- Holds a flat-fan spray tip on its nozzle body; taken off by hand, often with wet gloves, to clean the tip.
- Nozzle body: outside thread 17.5 x 1.6 mm, 12 mm long, ending in a flat face. A shoulder 20 mm across stands at the thread's upper end.
- Clamped against that face: a strainer flange 0.8 mm thick, a gasket squeezed to 1.2 mm, and the tip's flange, 15 mm across and 2 mm thick.
- Tip: 10 mm across below its flange and 8 mm long. Its fan opens to 110 degrees and must not touch anything.
- Pressure: 3.5 bar.
- Pesticide and fertiliser.
- 12,000 a year.

Even if 3.5 bar acted on the whole 15 mm flange, it would push with only 62 N. Chemicals and gloves decide more than strength, so the cap is moulded in PP, which farm chemicals hardly attack.

The strainer, gasket and flange add up to 4 mm below the nozzle's face. With the seat 15 mm deep, the cap's rim stops 1 mm short of the shoulder, so the gasket is always tightened first. The thread is 12.4 mm long and is cut after moulding on a plain drawn core. The 15.9 mm bore below it clears the flange by 0.45 mm all round; the hole in the floor, 10.2 mm across at the seat, leaves only 0.1 mm round the tip and centres it.

The floor is 5 mm thick round a hole of just over 10 mm. The tip stands 3 mm out of it, so the fan starts clear of the cap.

Outside it is 27 mm across and 20 mm high, tapered toward the spray, with ten round ribs for wet gloves.

The part in CadQuery (millimetres):

```python
"""Nozzle cap. Its rim is at z = 0."""

import math
import cadquery as cq

LEAD_IN = 0.4
NOZZLE_THREAD = 17.5
NOZZLE_PITCH = 1.6
NOZZLE_CAP_D, NOZZLE_CAP_H, NOZZLE_CAP_DEPTH, NOZZLE_THREAD_L = 27, 20, 15, 12.4


def tan(angle):
    return math.tan(math.radians(angle))


def turned(profile):
    """Revolves a profile of (radius, height) about the z axis."""
    return cq.Workplane("XZ").polyline(profile).close().revolve(360, (0, 0), (0, 1))


def peg(d, start, end, draft=0):
    """A round boss or hole, d across at start, that narrows toward end by its draft."""
    return turned([(0, start), (d / 2, start), (d / 2 - abs(end - start) * tan(draft), end), (0, end)])


def nut_wall(d, pitch, mouth, end, threaded):
    """The profile of an inside thread from its end to its countersunk mouth, or of the core hole before it is cut."""
    core, step = (d - pitch) / 2, math.copysign(1, end - mouth)
    cut = [(core, end), (d / 2, end), (d / 2, mouth + step * LEAD_IN)] if threaded else [(core, mouth + step * (pitch / 2 + LEAD_IN))]
    return [*cut, (d / 2 + LEAD_IN, mouth)]


threaded = True

r, core = NOZZLE_CAP_D / 2, (NOZZLE_THREAD - NOZZLE_PITCH) / 2
cap = turned([(r, 0), (r - 0.1, -3), (r - 1.6, -4.5), (r - 2.2, -13), (r - 4.5, -18), (r - 7, -NOZZLE_CAP_H), (5.25, -NOZZLE_CAP_H), (5.1, -NOZZLE_CAP_DEPTH),
              (core, -NOZZLE_CAP_DEPTH), *nut_wall(NOZZLE_THREAD, NOZZLE_PITCH, 0, -NOZZLE_THREAD_L, threaded)])

grip = peg(4, -1, -12.5, draft=4).val()
grips = cq.Workplane("XY").polarArray(r - 2.3, 0, 360, 10).eachpoint(lambda loc: grip.moved(loc))

result = cap.union(grips)
```
